Each wheel module of a soccer robot needs a part that holds its gearmotor on the module's base and braces the wheel guard. From the base's top and the module's centreline, the motor's axis is 24 mm up; the gearhead has a 16 mm spigot, 2 mm long, and four M3 threads on a 26 mm circle at 45 degrees. In a plane 3 mm outward of the gearhead's face, the base offers M3 screws from below at 0 and ±45 mm and 3 mm dowels, 5 mm proud, at ±60 mm, and the guard, 144 mm wide inside, has M3 holes 12 and 38 mm up. A turning collar on the axle starts 7 mm from the gearhead's face, and the chassis comes down to 65 mm above the base. The axle's far bearing stands on the same base and must line up. Peak torque is 1.75 N m; 24 are needed a year.

The part has to put the motor's axis in line with a bearing that it never touches, so its location matters more than its strength: 1.75 N m is only 34 N on each gearhead screw.

I mill a plain plate from 6061, 144 x 50 x 6 mm. The 6 mm leaves 1 mm to the axle's collar, and 1.5 mm of metal on each side of an M3 thread in the edge. A 16 mm bore takes the gearhead's spigot, and four countersunk holes take its screws from the wheel's side.

The lower edge has a reamed 3 mm hole for one dowel and a slot of 4 x 3.03 mm for the other. The hole places the plate; the slot only keeps it from turning, so a small error in the dowels' distance does no harm. Three M3 threads between them pull the plate down, and two in each end take the guard, which the full width supports.

CAD program (OpenSCAD, mm):

```openscad
/*
Motor mount.

The origin lies on the motor's axis in the gearhead's face, 24 mm above the base's top: x runs across the module, y up, z outward to the wheel.
AXLE_Z, BASE_TOP and the guard's Z values are heights above the floor, which lies 16 mm below the base's top.
*/

$fn = 96;
eps = 0.01;

PITCH = [[2.5, 0.45], [3, 0.5], [4, 0.7], [5, 0.8], [6, 1.0], [8, 1.25]];  // ISO 261 coarse
CLEAR = [[2.5, 2.9], [3, 3.4], [4, 4.5], [5, 5.5]];  // ISO 273 medium
SUNK_HEAD = 2.24;  // ISO 10642: head over thread diameter
SHEET = 2;
WHEEL_D = 80;
AXLE_Z = WHEEL_D / 2;
GUARD_HALF = 74;
GUARD_Z0 = 10;
GUARD_Z1 = 66;
GUARD_SCREW_Z = [28, 54];
BASE_T = 6;
BASE_TOP = GUARD_Z0 + BASE_T;
MOUNT_T = 6;
MOUNT_HALF = GUARD_HALF - SHEET;
MOUNT_FEET = [-45, 0, 45];
DOWEL_D = 3;
DOWEL_DEPTH = 6;
MOUNT_DOWELS = [-60, 60];
DOWEL_SLOT = [4, DOWEL_D + 0.03];  // for the second dowel: length along the edge, width
GEAR_PILOT = 16;
GEAR_PCD = 26;
SIDES = [1, -1];

foot = BASE_TOP - AXLE_Z;

// Cutters start at z = 0 and go down.
module hole(d, depth) {
    translate([0, 0, -depth])
        cylinder(d = d, h = depth + eps);
}

// A blind thread, drilled three pitches deeper.
module tapped(d, depth) {
    pitch = lookup(d, PITCH);
    hole(d, depth);
    hole(d - pitch, depth + 3 * pitch);
}

// For an ISO 10642 screw.
module countersunk(d, depth) {
    sink = (SUNK_HEAD - 1) * d / 2;
    hole(lookup(d, CLEAR), depth);
    translate([0, 0, -sink])
        cylinder(r1 = d / 2, r2 = SUNK_HEAD * d / 2 + eps, h = sink + eps);
}

// A reamed hole, with room for the reamer's lead, places the piece.
module dowel_hole() {
    hole(DOWEL_D, DOWEL_DEPTH);
    hole(DOWEL_D - 0.2, DOWEL_DEPTH + 0.6);
}

// A slot in line with it only keeps it from turning.
module dowel_slot() {
    hull()
        for (s = SIDES)
            translate([s * (DOWEL_SLOT[0] - DOWEL_SLOT[1]) / 2, 0, 0])
                hole(DOWEL_SLOT[1], DOWEL_DEPTH);
}

// A place on the lower edge, with z pointing out of it.
module at_foot(x) {
    translate([x, foot, MOUNT_T / 2])
        rotate([90, 0, 0])
            children();
}

difference() {
    translate([-MOUNT_HALF, foot, 0])
        cube([2 * MOUNT_HALF, GUARD_Z1 - BASE_TOP, MOUNT_T]);

    translate([0, 0, MOUNT_T]) {
        hole(GEAR_PILOT, MOUNT_T + eps);
        for (k = [0:3])
            rotate(45 + 90 * k)
                translate([GEAR_PCD / 2, 0, 0])
                    countersunk(3, MOUNT_T + eps);
    }

    for (x = MOUNT_FEET)
        at_foot(x) tapped(3, 7);

    at_foot(MOUNT_DOWELS[0]) dowel_hole();
    at_foot(MOUNT_DOWELS[1]) dowel_slot();

    for (s = SIDES, z = GUARD_SCREW_Z)
        translate([s * MOUNT_HALF, z - AXLE_Z, MOUNT_T / 2])
            rotate([0, 90 * s, 0])
                tapped(3, 7);
}
```
